A drive shaft runs at up to 1040 rpm from the carrier's motor bay to a gearbox behind each wheel, through grass, string and mud. It needs a fixed cover.

Measure from the gearbox's face. A round nose, 36.6 mm across, surrounds the shaft up to 21 mm. A foam ring round it, from 7 to 13 mm, seals whatever is pushed into it. A universal joint, 32 mm across, turns from 23 to 109 mm. The bay's wall is at 224 mm, with a rubber grommet of 40 mm bore that supports the cover. A band clip, 9 mm wide, is tightened round the cover just outside the grommet and bears on it, so that the cover can't slide into the bay. Inside the bay, on the front shafts, a second joint of the same width turns from 392 to 478 mm, and a fixed housing ends the room at 480.

For assembly and service the fitter has to see the whole joint while he leads the shaft into it. The wall is then in place, the gearbox is being slid lengthwise onto the shaft, and the cover must stay on the shaft. Yearly need is 800.

Because the cover must stay on the shaft and still bare the joint, it slides. That calls for a plain tube with nothing on its outside: 40 x 1.5 mm in 6061-T6, sawn to length and powder coated. Thin aluminium keeps it to about 165 g, so the grommet and the nose can carry it.

The 37 mm bore passes over the 36.6 mm nose and leaves 2.5 mm all round the turning joint. In place, the tube starts 11.5 mm from the gearbox, sunk a little into the foam ring.

It is 337.5 mm long, so it reaches 125 mm into the bay and covers the shaft there too. The clip, tight against the grommet, keeps it over the turning joint; undone, it lets the tube slide. Pushed back by another 125 mm, its end stands at 136.5 mm, clear of the joint by 27 mm and still well outside the wall. Its inner end then reaches 474 mm, over the second joint at the front but short of the housing.

CAD program (FreeCAD, mm):

```python
"""Shaft guard. Covers a half shaft from the drive bay to its gearbox. With its clip undone it slides back into the bay, so that the shaft can be seen and led into its joint. Z runs toward the bay from the tube's outer end, which stands 11.5 from the gearbox's face."""

import FreeCAD as App
import Part
from FreeCAD import Vector

AXLE_X = 695
SILL_LENGTH = 790
SPLASH_X = SILL_LENGTH / 2
CAP_T = 7
GUARD_D = 40
GUARD_WALL = 1.5
GUARD_GAP = 4.5
GUARD_IN = 125
BARREL_HALF = 76

GUARD_AT = CAP_T + GUARD_GAP
bore = GUARD_D - 2 * GUARD_WALL
outside = GUARD_D
thickness = AXLE_X - BARREL_HALF - GUARD_AT - SPLASH_X + GUARD_IN

result = Part.makeCylinder(outside / 2, thickness).cut(Part.makeCylinder(bore / 2, thickness))
Part.show(result)
```
